Four of these join the rails of a robot's rectangular frame, one at each inside corner; 40 are needed a year.

Datum: the corner where the two inner faces meet, at the slots' mid-height.

- The end rail butts against the side rail's inner face.
- Both rails have a slot at this height: mouth 6.5 mm, lips 3 mm thick, 17 mm wide behind them, 15.5 mm deep from the face. The slot's back corners are rounded to 5 mm.
- The joint must resist 770 N pulling the end rail away from the side rail.
- It goes in along the slots, and is locked and released from inside the frame with a hexagon key.
- Along the side rail, the next fitting starts 37 mm from the corner.
- Dry, dusty surroundings.

The holder has to hook behind the side rail's lips and grip inside the end rail. An L does both: one leg lies in each slot, and a neck passes through the side rail's mouth.

Each leg is 16 mm high in the 17 mm slot and 6.5 mm thick. It ends 9.5 mm below the face, just short of the slot's rounded back corners. The neck is cut down to 6.1 mm to pass the mouth, so 770 N acts on 6.5 × 6.1 mm: 19 MPa in plain tension, low for S235. A 4.5 mm fillet eases the inside corner.

Two M5 set screws in each leg push on the slot's back and draw the leg against the lips. The end rail is held by friction alone. At a coefficient of 0.15 on two faces, each screw must press with 1.3 kN. The legs reach 36 mm, clear of the next fitting.

It is milled from above and below, because the neck is stepped on both sides, then tapped and zinc plated.

The part in FreeCAD (millimetres):

```python
"""Corner holder. Origin in the frame's inside corner; the leg along x lies in the side profile, the other in the end profile."""

import math

import FreeCAD as App
import Part
from FreeCAD import Vector

SIDES = (1, -1)  # above, below
SLOT_LIP = 3
SLOT_DEEP = 15.5
TONGUE = 6.1  # whatever runs in a slot's mouth
HOLDER_REACH, HOLDER_T, HOLDER_H, HOLDER_GAP, HOLDER_R = 36, 6.5, 16, 5.5, 4.5
HOLDER_SCREWS = (19, 30)


def holder_outline():
    back = -SLOT_LIP - HOLDER_T
    centre = -SLOT_LIP + HOLDER_R
    middle = centre - HOLDER_R * math.sqrt(0.5)
    start = Vector(centre, -SLOT_LIP, 0)
    end = Vector(-SLOT_LIP, centre, 0)
    corner = Part.Arc(start, Vector(middle, middle, 0), end).toShape()
    straight = Part.makePolygon([
        end,
        Vector(-SLOT_LIP, HOLDER_REACH, 0),
        Vector(back, HOLDER_REACH, 0),
        Vector(back, back, 0),
        Vector(HOLDER_REACH, back, 0),
        Vector(HOLDER_REACH, -SLOT_LIP, 0),
        start,
    ])
    return Part.Face(Part.Wire([corner] + straight.Edges))


holder = holder_outline().translated(Vector(0, 0, -HOLDER_H / 2)).extrude(Vector(0, 0, HOLDER_H))

cutters = []
for s in SIDES:  # the neck passes the side profile's lips
    z = s * (TONGUE + HOLDER_H) / 2 - HOLDER_H / 2
    cutters.append(Part.makeBox(4 * HOLDER_T, SLOT_LIP + HOLDER_GAP, HOLDER_H, Vector(-2 * HOLDER_T, -SLOT_LIP, z)))
for u in HOLDER_SCREWS:
    cutters.append(Part.makeCylinder(5 / 2, SLOT_DEEP, Vector(u, 0, 0), Vector(0, -1, 0)))
    cutters.append(Part.makeCylinder(5 / 2, SLOT_DEEP, Vector(0, u, 0), Vector(-1, 0, 0)))

for cutter in cutters:
    holder = holder.cut(cutter)

result = holder.removeSplitter()
Part.show(result)
```
